A delivery robot's front scanner looks out through a slot in the nose, and this piece closes the slot's top so that nobody sees or reaches into the frame. Heights are from the floor and positions from the robot's centre, y negative to the front: four pillars with M4 threads end at height 179 at (±170, −290) and (±130, −245); the scanner's dome, 41 mm across at y −282, ends at 167, the mast starts at 182, its steel socket at 180, and the cover round the slot has its inner face 3 mm inside a 470 × 704 mm outline with R900 ends and R58 corners. The housing behind the slot tops out at 176, with an opening edged by a line from (±95, −232) to (±216, −136), and has a 44 mm wide gap behind the scanner that must be shut down to height 126; two M4 cover screws at (±174, −197) are driven from above through this piece. It carries only its own weight and a cleaner's hand, 300 a year.

Only 13 mm separate dome and socket, so the ceiling has to be thin and flat. I use 1.5 mm 5052 sheet, laser cut, bent once and powder coated. It lies from 177.5 to 179, 10.5 mm above the dome, 1 mm below the mast's socket and 3 mm below the mast.

The outer edge is 4 mm inside the outline, which leaves about 1 mm to the cover. The rear edge runs 2 mm ahead of the housing's opening, so the sheet laps the housing's top, 1.5 mm above it. The sides end at y −130.

A tongue 41 mm wide folds down 51.5 mm at y −251 and shuts the gap behind the scanner, so no second piece is needed. Reliefs of 2.5 mm beside its root keep the bend from tearing the sheet.

Four 4 mm holes take pressed-in studs for the pillars. Two 10 mm holes let the cover screws and their driver through.

The model, in FreeCAD:

```python
"""Slot ceiling. x and y run from the robot's centre; z = 0 is the sheet's underside, 177.5 above the floor."""

import math

import FreeCAD as App
import Part
from FreeCAD import Vector


def both(*points):
    """Each point, followed by its mirror image on the other side of the robot."""
    return [(side * p[0], *p[1:]) for p in points for side in SIDES]


SIDES = (1, -1)  # the robot's left, then its right
WIDTH, LENGTH, BOW_R, CORNER_R = 470, 704, 900, 58
FLOOR_Z = 82
FLOOR_T = 4
FLOOR_TOP = FLOOR_Z + FLOOR_T
TOP_Z = 249
SKIN = 2.7
PILLAR_H, PILLARS = 40, both((174, -197))  # carry the nose
SLOT_Z = FLOOR_TOP + PILLAR_H + SKIN
SKIRT_OPENING = [(95, -232), (216, -136)]
LIDAR_NOTCH = 44
ROUTED_R = 8
CEILING_T, CEILING_INSET, CEILING_END, HANGER_H, HANGERS = 1.5, 4, -130, 70, both((170, -290), (130, -245))  # roof of the lidar slot
CEILING_Z = TOP_Z - HANGER_H - CEILING_T
BLIND_Y, BLIND_W = -251, LIDAR_NOTCH - 3  # the ceiling's tongue, which shuts the skirt's notch behind the lidar


def plan(end, inset=0):
    """The base's front seen from above, as far back as end: straight sides, bowed front, round corners."""
    x, bow_r, corner_r = WIDTH / 2 - inset, BOW_R - inset, CORNER_R - inset
    bow_y = BOW_R - LENGTH / 2
    corner_x = x - corner_r
    corner_y = bow_y - math.sqrt((bow_r - corner_r) ** 2 - corner_x ** 2)
    corner = Vector(corner_x, corner_y, 0)
    out = Vector(corner_x, corner_y - bow_y, 0).normalize()
    halfway = (out + Vector(1, 0, 0)).normalize()
    right = [
        Vector(x, end, 0),
        Vector(x, corner_y, 0),
        corner + halfway * corner_r,
        corner + out * corner_r,
    ]
    left = [Vector(-p.x, p.y, 0) for p in right]
    return Part.Face(Part.Wire([
        Part.LineSegment(left[0], left[1]).toShape(),
        Part.Arc(left[1], left[2], left[3]).toShape(),
        Part.Arc(left[3], Vector(0, bow_y - bow_r, 0), right[3]).toShape(),
        Part.Arc(right[3], right[2], right[1]).toShape(),
        Part.LineSegment(right[1], right[0]).toShape(),
        Part.LineSegment(right[0], left[0]).toShape(),
    ]))


def rounded(solid, radius):
    """A solid with its upright edges rounded."""
    return solid.makeFillet(radius, [e for e in solid.Edges if e.BoundBox.ZLength > CEILING_T / 2])


def mirrored(half, radius, inset=0):
    """A rounded cutter from its half on +x, given from front to rear and run on to the back."""
    half = [*half, (half[-1][0], LENGTH)]
    points = [Vector(x, y, 0) for x, y in half + [(-x, y) for x, y in half[::-1]]]
    outline = Part.Face(Part.makePolygon(points + points[:1]))
    if inset:
        outline = outline.makeOffset2D(-inset, join=2)
    return rounded(outline.extrude(Vector(0, 0, CEILING_T)), radius - inset)


def folded(x, y0, y1, z1, thickness, radius):
    """The section, at x, of a sheet that runs from y0 to y1 and folds down to z1; radius is the inside one."""
    y, z = y1 - radius, -radius  # centre of the bend
    outer = radius + thickness
    c = math.sqrt(0.5)
    a, b = Vector(x, y0, 0), Vector(x, y, 0)
    d, e = Vector(x, y1, z), Vector(x, y1, z1)
    f, g = Vector(x, y1 + thickness, z1), Vector(x, y1 + thickness, z)
    h, i = Vector(x, y, thickness), Vector(x, y0, thickness)
    return Part.Face(Part.Wire([
        Part.LineSegment(a, b).toShape(),
        Part.Arc(b, Vector(x, y + c * radius, z + c * radius), d).toShape(),
        Part.LineSegment(d, e).toShape(),
        Part.LineSegment(e, f).toShape(),
        Part.LineSegment(f, g).toShape(),
        Part.Arc(g, Vector(x, y + c * outer, z + c * outer), h).toShape(),
        Part.LineSegment(h, i).toShape(),
        Part.LineSegment(i, a).toShape(),
    ]))


root = BLIND_Y - 3 * CEILING_T
ceiling = plan(CEILING_END, CEILING_INSET).extrude(Vector(0, 0, CEILING_T))
ceiling = ceiling.cut(mirrored(SKIRT_OPENING, ROUTED_R, -2))
relief = Part.makeBox(BLIND_W + 5, -root, CEILING_T, Vector(-(BLIND_W + 5) / 2, root, 0))
ceiling = ceiling.cut(rounded(relief, 1))  # reliefs beside the tongue
for x, y in HANGERS:
    ceiling = ceiling.cut(Part.makeCylinder(4 / 2, CEILING_T, Vector(x, y, 0)))
for x, y in PILLARS:  # the driver's way to the nose screws
    ceiling = ceiling.cut(Part.makeCylinder(5, CEILING_T, Vector(x, y, 0)))

section = folded(-BLIND_W / 2, root, BLIND_Y, SLOT_Z - SKIN - CEILING_Z, CEILING_T, CEILING_T)
tongue = section.extrude(Vector(BLIND_W, 0, 0))

result = ceiling.fuse(tongue).removeSplitter()
Part.show(result)
```
